This part joins a robot arm's vacuum stem to the goods it picks up, and seals against both.

Heights are measured down from the stem's shoulder, on the stem's axis.

- Stem: 9 mm diameter, round-nosed, from 0 to 13 mm. Fitted by hand, without glue or tools; must resist a 15 N pull.
- Room for this part: from 0 to 28 mm; the arm's stopping level can be set to suit.
- Goods: smooth and airtight, with a clear patch 30 mm across.
- Goods tilt up to 8 degrees from square, and their height varies by 2 mm.
- Load: 7.4 N downwards at 60 kPa below atmosphere.
- On gripping, a 100 g sheet must rise by at least 1.5 mm.
- Airway: 6 mm or wider throughout.
- Mass: under 3 g.
- Surroundings: 5 to 40 °C, oil film on the goods.
- Quantity: 20,000 a year.

Sealing at both ends, tilting and lifting all call for something elastic, and the oil points to nitrile rubber. One transfer moulding does every job.

The 8 mm bore stretches by 12.5% on the stem and grips by friction, an estimated 18 N. The neck's 1.8 mm wall supplies the squeeze. Its 15.7 mm length keeps the stem's end 2.7 mm clear of the fold.

The fold has a 14.4 mm chamber that reaches past the 12.5 mm waist, leaving walls of 0.8 to 0.9 mm that vacuum can bend. A wider chamber would make the 8 mm throat harder to strip off the mould's core. Corners in the fold are rounded against cracks, from 0.3 mm at the waist to 1 mm at the chamber's edges.

The 27 mm lip spreads to 28.3 mm at most when flat, inside the 30 mm patch. It thins to 0.7 mm at the edge, so it gives there first. Grip, lift and sealing under load remain to be tested.

The model, in build123d:

```python
"""Suction cup. Here z runs up from the lip's sealing face; the stem's shoulder, the brief's 0, is at z = 24.5."""

import math
from build123d import *

HEIGHT = 24.5
BORE_D = 8.0
NECK_D = 11.6
NECK_END_R = 0.3  # both edges; the inner one leads the stem in
NECK_ROOT_R = 0.3
FOLD_D = 20.0
FOLD_Z = 6.7
FOLD_ANGLE = 24  # both faces, from level
FOLD_RIM_R = 0.3
WAIST_R = 0.3
FOLD_WALL = 0.9
CHAMBER_ROOT_R = 0.7  # makes the chamber 14.4 across: the throat strips over it, and vacuum still shuts the fold
RAMP_ANGLE = 30  # floor of the chamber, from level: it thins the wall to 0.8 at the waist and leads the throat over the core
BORE_END_R = 1.0
LIP_D = 27.0
LIP_EDGE = 0.7
LIP_EDGE_R = 0.3
LIP_ANGLE = 31  # back of the cone, from level
BRIM_D = 24.4  # where the back of the cone meets the brim
BRIM_ANGLE = 8
BRIM_BLEND_R = 2.0
SEAL_D = 24.0  # where the inside of the cone meets the sealing face
SEAL_BLEND_R = 3.0
THROAT_Z = 3.3
THROAT_R = 0.3
THROAT_TOP_R = 1.0
FOLD_SLOPE, RAMP_SLOPE, LIP_SLOPE, BRIM_SLOPE = (math.tan(math.radians(a)) for a in (FOLD_ANGLE, RAMP_ANGLE, LIP_ANGLE, BRIM_ANGLE))
FOLD_SINE = math.sin(math.radians(FOLD_ANGLE))
LIP_RIM = (LIP_D / 2, LIP_EDGE)
BRIM = (BRIM_D / 2, LIP_EDGE + (LIP_D - BRIM_D) / 2 * BRIM_SLOPE)
FOLD_RIM = (FOLD_D / 2 + FOLD_RIM_R / FOLD_SINE - FOLD_RIM_R, FOLD_Z)
WAIST_RADIUS = (BRIM[1] - FOLD_Z + BRIM[0] * LIP_SLOPE + FOLD_RIM[0] * FOLD_SLOPE) / (LIP_SLOPE + FOLD_SLOPE)
WAIST_Z = BRIM[1] + (BRIM[0] - WAIST_RADIUS) * LIP_SLOPE
WAIST = (WAIST_RADIUS, WAIST_Z)
NECK_ROOT = (NECK_D / 2, FOLD_Z + (FOLD_RIM[0] - NECK_D / 2) * FOLD_SLOPE)
NECK_END = (NECK_D / 2, HEIGHT)
SEAL = (SEAL_D / 2, 0)
THROAT = (BORE_D / 2, THROAT_Z)
ROOT_CENTRE = FOLD_RIM[0] - (FOLD_WALL + CHAMBER_ROOT_R) / FOLD_SINE  # the root of the chamber is an arc about this radius
BORE_END = (BORE_D / 2, FOLD_Z + (ROOT_CENTRE - BORE_D / 2) * FOLD_SLOPE + CHAMBER_ROOT_R * math.hypot(1, FOLD_SLOPE))
THROAT_TOP = (BORE_D / 2, FOLD_Z - (ROOT_CENTRE - BORE_D / 2) * RAMP_SLOPE - CHAMBER_ROOT_R * math.hypot(1, RAMP_SLOPE))
CHAMBER_DEPTH = (BORE_END[1] - THROAT_TOP[1]) / (FOLD_SLOPE + RAMP_SLOPE)
CHAMBER_ROOT = (BORE_D / 2 + CHAMBER_DEPTH, BORE_END[1] - CHAMBER_DEPTH * FOLD_SLOPE)
MOUTH = (BORE_D / 2, HEIGHT)


def ring(builder, corner):
    """The circular edge that runs through a corner of the section."""
    circles = builder.edges().filter_by(GeomType.CIRCLE)
    return min(circles, key=lambda e: math.dist((e.radius, e.arc_center.Z), corner))


with BuildPart() as cup:
    # Lip, fold and neck
    with BuildSketch(Plane.XZ):
        Polygon((0, 0), (LIP_D / 2, 0), LIP_RIM, BRIM, WAIST, FOLD_RIM, NECK_ROOT, NECK_END, (0, HEIGHT), align=None)
    revolve(axis=Axis.Z)

    # Air way: lip cone, throat, chamber and bore
    with BuildSketch(Plane.XZ):
        Polygon((0, 0), SEAL, THROAT, THROAT_TOP, CHAMBER_ROOT, BORE_END, MOUTH, (0, HEIGHT), align=None)
    revolve(axis=Axis.Z, mode=Mode.SUBTRACT)

    # The brim, which rolls onto the work
    fillet(ring(cup, BRIM), BRIM_BLEND_R)
    fillet(ring(cup, SEAL), SEAL_BLEND_R)
    fillet(ring(cup, LIP_RIM), LIP_EDGE_R)

    # The three ring hinges, rounded against cracks: waist, fold rim and neck root
    fillet(ring(cup, WAIST), WAIST_R)
    fillet(ring(cup, THROAT), THROAT_R)
    fillet(ring(cup, THROAT_TOP), THROAT_TOP_R)
    fillet(ring(cup, FOLD_RIM), FOLD_RIM_R)
    fillet(ring(cup, CHAMBER_ROOT), CHAMBER_ROOT_R)
    fillet(ring(cup, NECK_ROOT), NECK_ROOT_R)
    fillet(ring(cup, BORE_END), BORE_END_R)

    # The end of the neck
    fillet([ring(cup, NECK_END), ring(cup, MOUTH)], NECK_END_R)

result = cup.part
```
